- Pressure tube of a single-acting lift cylinder in a stacker's mast; two per truck, 300 a year.
- Datum: the shoulder of the cylinder's foot, on which the tube stands upright.
- Foot: spigot 39.8 mm across, 8 mm high, inside the tube; 56 mm outside.
- Head: 56 mm outside, with a socket 10 mm deep bored to suit the tube. The socket's floor is 1,435 mm above the datum.
- Inside, a bronze piston 39.8 mm across and 30 mm long guides a 35 mm rod over 1,400 mm. Oil passes the piston freely; the seals are in the head.
- Pressure: 160 bar working, 180 bar at the relief valve.
- Foot and head must stay tight for the truck's life.

Oil fills the whole tube, so all of it sees 180 bar. With a 40 mm bore and a 5 mm wall the stress at the bore is 18 x (50² + 40²) / (50² − 40²) = 82 MPa, a good margin in S355 for a tube that is pressurised at every lift and welded at both ends.

The bore gives the bronze piston 0.2 mm to slide in. No seal runs on it, but the piston rubs along it for 1,400 mm, so I start from honed tube and leave the bore as bought. Boring a tube this long ourselves would gain nothing.

That leaves one operation: sawing to 1,435 mm, square at both ends. The 50 mm outside sits 3 mm inside the edge of foot and head all round, which makes the step for a fillet weld. Ports and bleed hole belong in foot and head, so nothing pierces the tube. It is painted outside after welding.

The part in CadQuery (millimetres):

```python
"""Cylinder barrel. Honed tube."""

import cadquery as cq

STROKE = 1400
FLOOR_GAP = 20
BORE = 40
BARREL_D = 50
SILL_T = 20
FOOT_HEIGHT = 50
FOOT_NOSE = 8
PISTON_LENGTH = 30
HEAD_LENGTH = 84
HEAD_SOCKET = 10
GLAND_REACH = 71
LEG_H = 60
LEG_TOP = FLOOR_GAP + LEG_H
SILL_TOP = LEG_TOP + SILL_T

BARREL_Z = SILL_TOP + FOOT_HEIGHT
GLAND_Z = BARREL_Z + FOOT_NOSE + PISTON_LENGTH + STROKE
HEAD_Z = GLAND_Z + GLAND_REACH - HEAD_LENGTH
length = HEAD_Z + HEAD_SOCKET - BARREL_Z

result = cq.Workplane("XY").circle(BARREL_D / 2).circle(BORE / 2).extrude(length)
```
